On the forearm of a prosthetic hand, the wearer turns a dial to wind in cord and lifts it by 1.2 mm to let cord out. This part is what the fingers hold. It sits on the shoulder of a spool, whose 6 mm square stands 1.4 mm above that shoulder and has an M2.5 thread in its centre. The screw's head is 4.7 mm across. Round the dial lies a fixed cover, whose top is 0.1 mm below the shoulder; under the dial it is sunk to 0.3 mm below. Lifting works against a 3.6 N spring, and winding taut cords takes about 0.05 N m; the spool's own teeth hold the grip's pull. Neighbouring screw heads leave a circle of 23 mm free. Sleeves brush over the dial, and it gets wet. The maker needs 600 a year.

Fingers need grip to turn it and an edge to lift it, while a sleeve must slide over it. The knob is 20 mm across and only 3.9 mm high. Eighteen flutes, 0.5 mm deep, notch the rim from the undercut's edge to 2.5 mm above the underside, a height of 1.2 mm; above them the rim is smooth and rounded by 1.3 mm. The underside is cut back 2 mm over a height of 1.3 mm, which leaves 1.4 mm between the rim's edge and the cover: room for a nail or the flesh of a fingertip to get under it.

A 6.2 mm square socket, 1.4 mm deep, takes the turning, so the screw only has to clamp and lift. Its head lies in a recess on a web 1.1 mm thick. The face is dished round the hub. Sintered PA12 forms flutes, undercut and square socket in one piece without a mould, which 600 a year wouldn't repay.

CAD program (CadQuery, mm):

```python
"""Knob. Dial with a smooth round rim and a hub, undercut and fluted beneath to be turned and lifted; a square socket turns the spool."""

import cadquery as cq

ACROSS = "XZ"  # side profiles
KNOB_D = 20
KNOB_H = 3.9
KNOB_FLUTES = 18
KNOB_WEB, KNOB_UNDERCUT = 2.5, (2, 1.3)  # the screw's seat; room for the fingertips under the rim, in and up
SQUARE = 6
SPOOL_LEVELS = (1.2, 4.6, 5.6, 11.1, 12.5)  # top of the lower flange, drum, upper flange, neck and square

r, web, (under, lip) = KNOB_D / 2, KNOB_WEB, KNOB_UNDERCUT
half = (
    cq.Sketch()
    .polygon([(1.4, 0), (r - under, 0), (r, lip), (r, KNOB_H), (r - 2.4, KNOB_H), (r - 3.6, KNOB_H - 1), (5, KNOB_H - 1), (4.2, KNOB_H - 0.3),
              (2.6, KNOB_H - 0.3), (2.6, web), (1.4, web), (1.4, 0)])
    .vertices(">Y")
    .fillet(1.3)
    .reset()
)
flutes = cq.Workplane("XY").polarArray(r + 0.5, 10, 360, KNOB_FLUTES).circle(1).extrude(KNOB_H - 1.4)
socket = cq.Workplane("XY").rect(SQUARE + 0.2, SQUARE + 0.2).extrude(SPOOL_LEVELS[4] - SPOOL_LEVELS[3])
knob = (
    cq.Workplane(ACROSS)
    .placeSketch(half)
    .revolve(360, (0, 0, 0), (0, 1, 0))
    .cut(flutes)
    .cut(socket)
)

result = knob
```
